The electrical end of a vacuum sensor needs a closure that carries two insulated pins into the tube.

- Tube: stainless, 14 mm outside, 11 mm bore, its end faced square with 0.3 mm chamfers. The closure is joined to it for good and must be leak-tight.
- Pins: two bought glass-sealed lead-throughs, inserted from outside. Each has a steel sleeve 2.4 mm across and 3 mm long, under a rim 3.2 mm across and 0.5 mm thick that is welded down.
- Pin positions, from the tube's axis along one diameter: -0.65 mm and +3.35 mm. A hot wire runs on the axis beside the first.
- The sleeves should not project inside.
- Pressure: vacuum, or 2 bar inside, which pushes outward with 19 N.
- Clean, unplated surfaces; acetone rinse.
- Quantity: 3,000 a year.

Two kinds of weld meet here, one round the tube and one round each sleeve, so the plate is 304L like its neighbours, turned from bar and drilled in a jig.

It is a stepped disc. A 10.9 mm spigot, 1.5 mm long, centres it in the 11 mm bore. A 14 mm rim, also 1.5 mm thick, sits on the tube's end flush with its outside, so the seam is open to a laser all round.

The two steps add up to 3 mm, the length of the sleeves, which therefore end level with the inner face.

The holes are 2.5 mm, an easy fit for 2.4 mm sleeves. At 4 mm pitch they leave a 1.5 mm web between them. The outer hole leaves 5.45 - 4.6 = 0.85 mm to the spigot's edge, the thinnest place. The load there is small: 19 N over the whole plate.

The model, in build123d:

```python
"""Header plate."""

from build123d import *

TUBE_D = 14
TUBE_BORE = 11
JOINT_GAP = 0.1  # on the diameter of turned seats that are brazed, soldered or welded
HEADER_RIM, HEADER_SPIGOT = 1.5, 1.5
EYELET_D = 2.4
PIN_D = 1
PIN_PITCH = 4
TAIL_D = 0.3
HEADER_H = HEADER_RIM + HEADER_SPIGOT
PIN_YS = [n * PIN_PITCH - (PIN_D + TAIL_D) / 2 for n in (0, 1)]  # the filament lies on the axis, beside the first pin


def section(*corners):
    """Half section of a round piece, from (radius, z) corners."""
    with BuildSketch(Plane.XZ) as half:
        Polygon(*corners, align=None)
    return half.sketch


spigot = (TUBE_BORE - JOINT_GAP) / 2
with BuildPart() as plate:
    revolve(section((0, 0), (spigot, 0), (spigot, HEADER_SPIGOT), (TUBE_D / 2, HEADER_SPIGOT),
                    (TUBE_D / 2, HEADER_H), (0, HEADER_H)), Axis.Z)
    with Locations(*[(0, y) for y in PIN_YS]):
        Hole((EYELET_D + JOINT_GAP) / 2)

result = plate.part
```
